- Job: the body of a self-cooled servo motor. It holds the stator, sheds its heat and spaces the two end shields 125 mm apart.
- Datum: front end face z = 0, on the shaft axis.
- Stator stack: 74.1 mm diameter, steel, from z = 25 to 75; 6 N m peak; the winding may reach 155 °C.
- Front shield enters with a 73.96 mm register, rear shield with 72.96 mm, each 6.5 mm long with an O-ring.
- Four M4 tie screws pass at (±35, ±24), up to 4.2 kN each.
- Four M6 mounting screws at (±35.4, ±35.4) sit just ahead of the front face; a key must reach them.
- Power receptacle on top, 40 mm above the axis: centre z = 97, 14 mm to one side, four M2.5 screws on a 20 mm square, seal 19 mm inside. Six leads and an M3 earth screw lie within the seal.
- Still air, splashing water; 3,000 a year.

Fins, tie-screw holes and key access all run the full length, so one extruded 6063-T6 profile provides them. It is sawn, bored and milled only under the receptacle.

The bore is 74 mm down to z = 75 and 73 mm behind, which leaves a 0.5 mm step that stops the stack. The 0.1 mm interference centres the stator and carries its heat. Heating the housing to 180 °C opens 0.17 mm of play for assembly. In service the nominal fit vanishes after a rise of about 123 K, so two grooves, 5 mm wide and 0.2 mm deep, hold epoxy that keeps the stack from turning.

The wall is 2.5 mm at its thinnest over the seat, 2.3 mm at the grooves. Fins 1.8 mm thick fill the sides out to the 80 mm square, and open corner channels admit the key. The top stays flat for the receptacle. Five of its leads drop through a 12 x 7 mm slot in a shallow well; the earth lead ends on its screw there. Two of the receptacle's M2.5 screws, 4 mm from the middle, pass through the wall into the bore outside the seal, so medium-strength thread lock on them must keep the water out.

CAD program (build123d, mm):

```python
"""Housing."""

from math import radians, tan
from build123d import *

BODY = 80
HOUSING_X, HOUSING_L = 15, 125
LEAD_IN = 0.5
CORE_DRAFT = 3
TAP_DRILL = {2.5: 2.05, 3: 2.5, 4: 3.3}
TUBE_D, EXTRUDED_BORE = 79, 72
STATOR_SEAT, REAR_BORE = 74, 73
BAND, FIN_T, FIRST_FIN, FIN_PITCH, FINS = 12.6, 1.8, 10.5, 5, 3
EDGE, CHANNEL_R, CHANNEL_UNDERCUT = 28.2, 6, 2
TIE_Y, TIE_Z, TIE_HOLE, TIE_RIDGE = 35, 24, 4.4, 38.8
WELL_D, WELL_DEPTH = 17, 2
WAY_L = 12
WAY_W = 7
WAY_Y = 10.5
EARTH_Y = 19
STACK_X, SHEETS, SHEET_T = 40, 100, 0.5
STACK_L = SHEETS * SHEET_T
GLUE_W, GLUE_DEPTH, GLUE_RAMP, GLUE_PITCH = 5, 0.2, 0.5, 33  # two grooves in the stator's seat take the epoxy
GLUE_X = [STACK_X + (STACK_L + side * GLUE_PITCH) / 2 for side in (-1, 1)]
FOOT_HOLES = 20
FOOT_THREAD = 5
FOOT_DEPTH = 6
POWER_X = 112
POWER_Y = 14


def quartered(u, v):
    return [(u, v), (-u, v), (-u, -v), (u, -v)]


def lean(depth, angle=CORE_DRAFT):
    return depth * tan(radians(angle))


TIES = quartered(TIE_Y, TIE_Z)
FOOT_SCREWS = quartered(FOOT_HOLES / 2, FOOT_HOLES / 2)
STATOR_STOP = STACK_X + STACK_L - HOUSING_X
HOUSING_BORE_LINE = [(STATOR_SEAT / 2 + LEAD_IN, 0), (STATOR_SEAT / 2, 1.2), (STATOR_SEAT / 2, STATOR_STOP), (REAR_BORE / 2, STATOR_STOP),
                     (REAR_BORE / 2, HOUSING_L - 1.2), (REAR_BORE / 2 + LEAD_IN, HOUSING_L)]
GLUE_LINES = [[(STATOR_SEAT / 2 + depth, x - HOUSING_X - GLUE_W / 2 + along)
               for depth, along in ((0, 0), (GLUE_DEPTH, GLUE_RAMP), (GLUE_DEPTH, GLUE_W - GLUE_RAMP), (0, GLUE_W))] for x in GLUE_X]


def outline(corners, plane=Plane.XY):
    """A sketch through corners (u, v), or (u, v, radius) where they are round."""
    with BuildSketch(plane) as sketch:
        Polygon(*[c[:2] for c in corners], align=None)
        for u, v, r in [c for c in corners if len(c) == 3]:
            fillet(sketch.vertices().sort_by_distance((u, v, 0))[0], r)
    return sketch.sketch


def half_section(*corners):
    """A sketch of (radius, z) corners, to revolve about Z."""
    return outline(corners, Plane.XZ)


def inside_of(line):
    return half_section((0, line[0][1]), *line, (0, line[-1][1]))


def circles(places, d, z=0.0, plane=Plane.XY):
    with BuildSketch(plane.offset(z)) as sketch:
        with Locations(*places):
            Circle(d / 2)
    return sketch.sketch


def tapped_hole(d, thread, depth):
    """The room of a blind tapped hole under z = 0, with its drill point."""
    r = TAP_DRILL[d] / 2
    with BuildPart() as hole:
        revolve(half_section((0, 0), (d / 2, 0), (d / 2, -thread), (r, -thread), (r, -depth), (0, -depth - lean(r, 20))), Axis.Z)
    return hole.part


def top_plane(height):
    """The top face of a piece on the axis: u along the axis, v across."""
    return Plane.ZX.offset(height)


def housing_section():
    """The extruded profile: finned sides, flat top and bottom, four corner channels."""
    fins = [FIRST_FIN + k * FIN_PITCH for k in range(FINS)]
    grooves = zip([BAND / 2] + [z + FIN_T / 2 for z in fins], [z - FIN_T / 2 for z in fins])
    corner = (Align.MIN, Align.MIN)
    with BuildSketch() as section:
        Rectangle(BODY / 2, BODY / 2, align=corner)
        for low, high in grooves:
            with Locations((0, low)):
                Rectangle(BODY, high - low, align=corner, mode=Mode.SUBTRACT)
        Circle(TUBE_D / 2)
        Rectangle(BODY, BODY, align=corner, mode=Mode.INTERSECT)
        with Locations((TIE_RIDGE, fins[-1] + FIN_T / 2)):
            Rectangle(BODY, EDGE - fins[-1] - 1.5 * FIN_T, align=corner, mode=Mode.SUBTRACT)
        with Locations((EDGE - CHANNEL_UNDERCUT, EDGE)):
            SlotOverall(BODY, 2 * CHANNEL_R, align=corner, mode=Mode.SUBTRACT)
        with Locations((EDGE, EDGE + CHANNEL_R)):
            Rectangle(BODY, BODY, align=corner, mode=Mode.SUBTRACT)
        fillet([v for v in section.vertices() if min(v.X, v.Y) > 1], 0.4)
        mirror(about=Plane.YZ)
        mirror(about=Plane.XZ)
        Circle(EXTRUDED_BORE / 2, mode=Mode.SUBTRACT)
        with Locations(*TIES):
            Circle(TIE_HOLE / 2, mode=Mode.SUBTRACT)
    return section.sketch


top, through = top_plane(BODY / 2), BODY / 4
with BuildPart() as housing:
    extrude(housing_section(), HOUSING_L)
    revolve(inside_of(HOUSING_BORE_LINE), Axis.Z, mode=Mode.SUBTRACT)
    # Glue grooves in the stator's seat
    for line in GLUE_LINES:
        revolve(inside_of(line), Axis.Z, mode=Mode.SUBTRACT)
    # Well under the power connector, with the leads' way and the earth screw's thread
    extrude(circles([(POWER_X - HOUSING_X, POWER_Y)], WELL_D, plane=top), -WELL_DEPTH, mode=Mode.SUBTRACT)
    with BuildSketch(top):
        with Locations((POWER_X - HOUSING_X, WAY_Y)):
            SlotOverall(WAY_L, WAY_W)
        with Locations((POWER_X - HOUSING_X, EARTH_Y)):
            Circle(3 / 2)
        with Locations(*[(POWER_X - HOUSING_X + u, POWER_Y + v) for u, v in FOOT_SCREWS if v < 0]):
            Circle(2.5 / 2)
    extrude(amount=-through, mode=Mode.SUBTRACT)
    with Locations(*[top.location * Pos(POWER_X - HOUSING_X + u, POWER_Y + v) for u, v in FOOT_SCREWS if v > 0]):
        add(tapped_hole(2.5, FOOT_THREAD, FOOT_DEPTH), mode=Mode.SUBTRACT)

result = housing.part
```
